This is the white, wipeable worktop round a separate deck in a coffee kiosk. Sizes in mm; x from the centreline, y from the front.

1. It rests on 40 wide beams centred at y = 80, 380, 520, 830 and 1414.
2. It stays inside a window frame (y = 38, x = ±770) and, from y = 650 back, posts at x = ±760.
3. The deck fills x = ±573 from y = 336 to 1420.
4. A tray 360 x 110 drops in at (0, 240); its rim overlaps by 12.
5. A lock 110 wide reaches back to y = 63 at the centre.
6. Sleeves of 60 pass at (−680, 1350), (630, 1350), (715, 1350); M6 screws at (−740, 880), (617, 880), (737, 1220); sealed leads at (0, 115), (±687, 115), (735, 230).
7. A 22 kg ice maker stands on the right leg.
8. 120 a year.

The deck leaves a U: a front band and two legs, each 184 mm wide behind the posts' front face. White acrylic is coloured through and does not soak up milk. One laser cut makes the outline and large openings; the screw holes are drilled.

Thickness follows from the right leg, which spans 544 mm between the last two beams. Taken as a free strip with 216 N spread over it, 15 mm sags about 2.7 mm at a bending stress of 2.1 MPa, with a modulus of 3200 MPa. A 10 mm sheet would sag about 9 mm. Some creep has to be expected.

The edges stand 1 mm off frame and posts and 2 mm off the deck's sides, for silicone. The tray opening is 363 x 113 mm, 1.5 mm clear all round and hidden by the rim. A notch 114 mm wide clears the lock. Sleeve holes are 60.4 mm, screw holes 6.6 and lead holes 16.

The part in build123d (millimetres):

```python
"""Counter."""

from build123d import *

TUBE = 40
FRAME_X = 800
BAY_Y = 650  # the closed equipment bay begins here
CLEAR = {3: 3.4, 4: 4.5, 5: 5.5, 6: 6.6, 8: 9}
COUNTER_T = 15
DECK_X, DECK_FRONT, COUNTER_REAR = 574, 336, 1420  # the arms' deck lies in the U of the counter
SERVICE_D, SERVICE_HOLES = 60, [(-680, 1350), (-350, 1350), (-140, 1000), (140, 1000), (400, 1365), (630, 1350), (715, 1350)]
STATIONS = {  # the middle of each appliance's front; the two threads in its base by which it is screwed down
    "Espresso machine": ((0, 790), [(-205, 565), (205, 565)]), "Cup dispenser": ((-640, 800), [(-100, 80), (100, 260)]), "Foam printer": ((-357, 830), [(-90, 80), (90, 320)]),
    "Milk dispenser": ((397, 830), [(-130, 80), (130, 400)]), "Ice maker": ((687, 800), [(-70, 80), (50, 420)])}
STATION_SCREWS = [(x + u, y + v) for (x, y), holes in STATIONS.values() for u, v in holes]
TRAY_W = 360
TRAY_D = 110
PICKUP_Y = 240
TRAY_PLAY = 1.5
BAR = 30
PANE_T = 8
BAR_Y = PANE_T + BAR / 2
GUARD_LOCK = (110, 25, 28)
PANE_LEAD = (735, 230)
SPEAKER_X = 687
SPEAKER_Y = 100
SPEAKER_LEAD_Y = SPEAKER_Y + 15
CUT = Mode.SUBTRACT
Z = Vector(0, 0, 1)


def outline(points, plane=Plane.XZ):
    """A closed sketch through points; a third number rounds that corner."""
    with BuildSketch() as sketch:
        with BuildLine():
            Polyline(*[p[:2] for p in points], close=True)
        make_face()
        for p in points:
            if len(p) > 2:
                fillet(sketch.vertices().sort_by_distance((p[0], p[1], 0))[0], p[2])
    return plane * sketch.sketch


def block(x0, x1, y0, y1, z0, z1, mode=Mode.ADD):
    with Locations(((x0 + x1) / 2, (y0 + y1) / 2, (z0 + z1) / 2)):
        Box(abs(x1 - x0), abs(y1 - y0), abs(z1 - z0), mode=mode)


def disc(d, z0, z1, at=((0, 0),), mode=Mode.ADD):
    with Locations(*[(x, y, (z0 + z1) / 2) for x, y in at]):
        Cylinder(d / 2, abs(z1 - z0), mode=mode)


def bore(d, z0, z1, at=((0, 0),)):
    disc(d, z0, z1, at, CUT)


def tray_opening(y):
    with BuildSketch(mode=Mode.PRIVATE) as opening:
        with Locations((0, y)):
            RectangleRounded(TRAY_W + 2 * TRAY_PLAY, TRAY_D + 2 * TRAY_PLAY, 3)
    extrude(opening.sketch, COUNTER_T, Z, mode=CUT)


front, wide, narrow = BAR_Y + BAR / 2 + 1, FRAME_X - BAR - 1, FRAME_X - TUBE - 1
half = [(wide, front), (wide, BAY_Y - 1), (narrow, BAY_Y - 1), (narrow, COUNTER_REAR), (DECK_X + 1, COUNTER_REAR), (DECK_X + 1, DECK_FRONT - 0.5)]
with BuildPart() as counter:
    extrude(outline(half + [(-x, y) for x, y in reversed(half)], Plane.XY), COUNTER_T, Z)
    tray_opening(PICKUP_Y)
    block(-GUARD_LOCK[0] / 2 - 2, GUARD_LOCK[0] / 2 + 2, 0, front + GUARD_LOCK[1] + 1, 0, COUNTER_T, CUT)
    bore(SERVICE_D + 0.4, 0, COUNTER_T, [p for p in SERVICE_HOLES if abs(p[0]) > DECK_X])
    bore(CLEAR[6], 0, COUNTER_T, [p for p in STATION_SCREWS if abs(p[0]) > DECK_X])
    bore(16, 0, COUNTER_T, [PANE_LEAD, *((s * SPEAKER_X, SPEAKER_LEAD_Y) for s in (-1, 0, 1))])  # leads of speakers and switches, sealed in with silicone

result = counter.part
```
